A floating drone's battery slides in through its tail. This part surrounds that opening and carries the door. Origin: centre of the opening on the tail face; x across, y up, z outward.
- Tail: opening 72 x 47 mm, screws 2.2 mm at x ±46, y ±15.5. Between lies a 2 mm sponge, 80 x 55 mm with ears 104.6 x 8 mm at y -1.5, to be squeezed by a third.
- Battery: 62 x 40 mm, on a floor at y -21.5.
- Door: 82 x 57 mm, underside at z 4 when shut, on a 2.4 mm sponge squeezed by a third with 75 N.
- Hinge: axis at y -37.5, z 5.1; door knuckles reach x ±27; 2 mm pins from outside.
- Two locks with 5.6 mm bores turn at x ±47, y 0, under washers at z 10.4. Each needs a stop at both ends of its half turn.
- Half under salt water when afloat; 3,000 a year.

Posts, lugs, stops and two sealing faces in one piece call for moulding. PA6-GF30 is stiff enough to keep both sponges evenly pressed.

The floor is 2.4 mm thick, so the shut door leaves 1.6 mm for its 2.4 mm sponge. A recess 1.3 mm deep in the back squeezes the 2 mm sponge by about a third and stops there, however hard the screws are driven. A rim 5.4 mm high stiffens the outline.

A sleeve reaches 4 mm into the tail and lines the opening. Its throat is about 68 x 43 mm, level with the battery's floor, and its inner edge is ramped so the pack doesn't catch on the way out.

The locks turn on moulded 5.2 mm posts, each with a pilot for its screw; the door sponge's 75 N is about 38 N a post. Two blocks beside each post, one above it and one below, are the stops. The hinge bores are drilled and reamed in one jig, because both must lie on one line.

The model, in build123d:

```python
"""Hatch frame."""

import math
from build123d import *

DRAFT = 1
RIB_DRAFT = 0.6
SEAM = 148  # height in the drone, like HATCH_Z, at which the hull's upper and lower shells meet; the sponge's ears cover this joint
PILOT = {2.9: 2.36, 2.2: 1.8}
CLEAR = {2.9: 3.2, 2.2: 2.5}
HATCH_Z = 149.5
OPENING, THROAT, SLEEVE_DEEP = (72, 47, 4), (68, 43, 2.2), 4
FRAME_OUTLINE = [(37, -44.5), (48, -30), (54, -8), (52.7, 17), (41, 32.5)]
FRAME_T, FRAME_RIM, FRAME_HIGH, FRAME_SCREWS = 2.4, 1.8, 5.4, (92, 31)
SILL_RAMP = 0.8
FRAME_GASKET = (80, 55, 6)
FRAME_EARS = (104.6, 8)
FRAME_SEAT = 1.3
FRAME_SEAT_PLAY = 0.3
COVER_Z = 4
COVER_T = 2.2
HINGE_Y = -37.5
HINGE_Z = COVER_Z + COVER_T / 2
HINGE_HALF = 27
LUG = (4.6, 14, 1.5)
LUG_HIGH = 8.6
HINGE_PIN = (2, 12)
HINGE_PLAY = 0.3
LOCK_X = 47
LOCK_HIGH = 4.2
LOCK_POST_D = 5.2
LOCK_LUG = (5.7, 2.4)
LOCK_STOP = (4.4, 7)


def tan(a):
    return math.tan(math.radians(a))


def across(p):
    """The same point on the other side of the aircraft."""
    return (-p[0], *p[1:])


def both(points):
    return [q for p in points for q in ((p, across(p)) if p[0] else (p,))]


def post(at, d, tip, root, draft=DRAFT):
    """A boss, or the pin for a hole, that is d across at its tip and widens toward its root."""
    return Solid.make_cone(d / 2, d / 2 + abs(root - tip) * tan(draft), abs(root - tip), Plane((*at[:2], tip), x_dir=(1, 0, 0), z_dir=(0, 0, root - tip)))


def pin(at, d, z0, z1):
    return Solid.make_cylinder(d / 2, abs(z1 - z0), Plane((*at[:2], min(z0, z1))))


def pilot(at, screw_d, mouth, end, grow=0):
    """The cored hole for a thread-forming screw."""
    return post(at, PILOT[screw_d] + 2 * grow - 2 * abs(end - mouth) * tan(RIB_DRAFT), end, mouth, RIB_DRAFT)


def rounded(size, at=(0, 0), grow=0):
    """A rectangle (wide, long, corner radius), grown all round."""
    with BuildSketch() as outline:
        with Locations(at):
            RectangleRounded(size[0] + 2 * grow, size[1] + 2 * grow, size[2] + grow)
    return outline.face()


def drafted(outline, root, tip, draft=DRAFT):
    """A pad, or the steel for a pocket, that has this outline at its root and narrows toward its tip."""
    face = outline.translate((0, 0, root))
    face = face if face.normal_at().Z * (tip - root) > 0 else -face
    with BuildPart() as pad:
        extrude(face, amount=abs(tip - root), taper=draft)
    return pad.part


def grid(size, at=(0, 0)):
    return [(at[0] + i * size[0] / 2, at[1] + j * size[1] / 2) for i in (1, -1) for j in (1, -1)]


def frame_outline(inset=0):
    with BuildSketch() as outline:
        Polygon(*FRAME_OUTLINE, *map(across, FRAME_OUTLINE[::-1]), align=None)
        fillet(outline.vertices(), 7)
        if inset:
            offset(amount=-inset)
    return outline.face()


LUG_X = HINGE_HALF + HINGE_PLAY + LUG[0] / 2
LOCK_TOP = COVER_Z + COVER_T + LOCK_HIGH
HINGE_LINE = Plane((0, HINGE_Y, HINGE_Z), x_dir=(0, 1, 0), z_dir=(1, 0, 0))


def throat():
    return drafted(rounded(THROAT, grow=0.1), FRAME_T, -SLEEVE_DEEP - 1)


def frame_gasket_outline(grow=0):
    with BuildSketch() as outline:
        RectangleRounded(*FRAME_GASKET)
        with Locations((0, SEAM - HATCH_Z)):
            Rectangle(*FRAME_EARS)
        fillet([v for v in outline.vertices() if abs(v.Y) < FRAME_EARS[1]], 1.5)
        if grow:
            offset(amount=grow)
    return outline.face()


def moulded_hatch_frame():
    with BuildPart() as frame:
        add(drafted(frame_outline(), 0, FRAME_HIGH))
        extrude(frame_gasket_outline(FRAME_SEAT_PLAY), amount=FRAME_SEAT, dir=(0, 0, 1), mode=Mode.SUBTRACT)
        add(drafted(rounded(OPENING, grow=-0.15), FRAME_SEAT, -SLEEVE_DEEP))
        add(drafted(frame_outline(FRAME_RIM - 0.1), FRAME_HIGH + 1, FRAME_T), mode=Mode.SUBTRACT)
        with Locations(*both([(LUG_X + LUG[0] / 2 + 10, HINGE_Y, FRAME_HIGH)])):  # lets the hinge pins in
            Box(20, 4, 2 * (FRAME_HIGH - HINGE_Z + HINGE_PIN[0] / 2 + 0.5), mode=Mode.SUBTRACT)
        add([drafted(rounded(LUG, p), FRAME_T, LUG_HIGH) for p in both([(LUG_X, HINGE_Y + 0.6)])])
        add([post(p, LOCK_POST_D, LOCK_TOP, FRAME_T, RIB_DRAFT) for p in both([(LOCK_X, 0)])])
        near, far = LOCK_X + LOCK_LUG[1] / 2, FRAME_OUTLINE[3][0]
        with BuildSketch(Plane.XY.offset(FRAME_T)), Locations(*grid((near + far, sum(LOCK_STOP)))):
            Rectangle(far - near, LOCK_STOP[1] - LOCK_STOP[0])
        extrude(amount=FRAME_HIGH - FRAME_T)
        add([throat(), drafted(rounded(THROAT, grow=SILL_RAMP), -SLEEVE_DEEP, 2 * SILL_RAMP - SLEEVE_DEEP, 30), *(pin(p, CLEAR[2.2], 0, FRAME_T) for p in grid(FRAME_SCREWS)),
             *(pilot(p, 2.9, LOCK_TOP, FRAME_T) for p in both([(LOCK_X, 0)]))], mode=Mode.SUBTRACT)
    return frame.part


with BuildPart() as frame:
    add(moulded_hatch_frame())
    add(HINGE_LINE * pin((0, 0), HINGE_PIN[0], -LOCK_X, LOCK_X), mode=Mode.SUBTRACT)

result = frame.part
```
